Behind a robot's elbow is an opening through which we fit a belt, a pulley and the wrist's cables. It needs a removable cover. The opening is the outline round two circles: 72 mm radius at height 200, and 48 mm radius at height 85, both on the centre line, with heights from the elbow axis. Round it runs a flat milled rim 12 mm wide, whose outer edge is as cast. The rim has M4 threads at (±45, 264), (±76, 185) and (±38, 46), sideways and height in mm. Cables run close behind the opening, so nothing may reach inward past the rim. Someone will lean a hand on it: allow 100 N in the middle, with under 0.5 mm of give. It sees spatter and dust. 300 a year.

Nothing may reach inward and the rim is flat, so a flat plate does the job. Laser cutting gives this outline without a tool. I use 5052 aluminium sheet, painted, since every gram here is carried by the arm.

Thickness comes from the hand load. Taken as a long plate 144 mm wide and simply supported, 3 mm sheet gives about 0.017 × 100 × 144² / 177,000 = 0.2 mm. At 2 mm it would be 3.4 times as much, over the limit.

The plate laps the opening by 11 mm all round. That stops 1 mm short of the rim's outer edge, so the scatter of the cast edge never leaves the sheet overhanging. Six plain 4.5 mm holes take the M4 screws; each hole's centre is at least 4.5 mm from the edge.

The model, in CadQuery:

```python
"""Elbow back plate."""

import math
import cadquery as cq

ELBOW_RISE = 200
CLEARANCE = {3: 3.4, 4: 4.5, 5: 5.5, 6: 6.6, 8: 9, 10: 11, 12: 13.5, 16: 17.5}

ELBOW_BACK = -90
KEYHOLE = (ELBOW_RISE, 72, 85, 48)  # height and radius of the rear opening's two ends
BACK_T, BACK_RIM = 3, 11
BACK_BOLTS = [(-45, 264), (45, 264), (-76, 185), (76, 185), (-38, 46), (38, 46)]


def two_circles(plane, a, ra, b, rb):
    """An outline round two circles, as a belt lies: a is the height of the upper one, b of the lower."""
    lean = math.acos((ra - rb) / (a - b))
    x, y = math.sin(lean), -math.cos(lean)
    return (
        plane.moveTo(-ra * x, a + ra * y)
        .threePointArc((0, a + ra), (ra * x, a + ra * y))
        .lineTo(rb * x, b + rb * y)
        .threePointArc((0, b - rb), (-rb * x, b + rb * y))
        .close()
    )


top, r_top, low, r_low = KEYHOLE
plate = (
    two_circles(cq.Workplane("YZ", origin=(ELBOW_BACK, 0, 0)), top, r_top + BACK_RIM, low, r_low + BACK_RIM)
    .pushPoints(BACK_BOLTS)
    .circle(CLEARANCE[4] / 2)
    .extrude(-BACK_T)
)

result = plate
```
